- A chamber cart is bolted to its generator cabinet at three points. At each, an M8 bolt crosses a hollow frame tube of the cart, and this part must keep the tube from being squeezed.
- The tube is 38 mm square with 2.5 mm walls. The wall next to the cabinet has a 14 mm hole and is drawn against a steel boss, 24 mm across. The wall under the bolt head may be opened as the part requires.
- The bolt head bears on a washer 23 mm across and 4 mm thick, which must lie flat on the outside of the tube.
- Cart and cabinet are levelled first, so the bolt needs 3 mm of play all round.
- Tightened to 315 MPa on 36.6 mm², the bolt pulls with 11.5 kN.
- The cart is undocked and docked again in service, so the part must stay in place without the bolt.
- 75 a year.

Without support, the two thin walls would give under 11.5 kN and the bolt would lose its tension. A sleeve inside the tube carries the force straight from washer to boss.

It is a piece of S235 tube, 20 mm outside and 14 mm inside, sawn to length. The bore gives the M8 bolt its 3 mm of play and matches the hole in the far wall.

The length is 38 - 2.5 = 35.5 mm. One end stands on the inside of the far wall, which is then clamped between sleeve and boss. The other end is flush with the outside, so the washer lies flat.

The ring has π/4 × (20² - 14²) = 160 mm², so the mean stress is 11,500 / 160 = 72 MPa.

The near wall is opened to 20.5 mm. There the sleeve is welded in, so it cannot fall out when the cart is undocked. The 23 mm washer covers this weld, so the bead is ground flush with the tube before coating. It is powder coated with the frame.

The part in FreeCAD (millimetres):

```python
"""Dock sleeve."""

import FreeCAD as App
import Part
from FreeCAD import Vector

TUBE = 38
TUBE_WALL = 2.5
DOCK_BORE = 14
DOCK_SLEEVE_D = 20

SLEEVE_L = TUBE - TUBE_WALL

sleeve = Part.makeCylinder(DOCK_SLEEVE_D / 2, SLEEVE_L)
bore = Part.makeCylinder(DOCK_BORE / 2, SLEEVE_L)

result = sleeve.cut(bore)
Part.show(result)
```
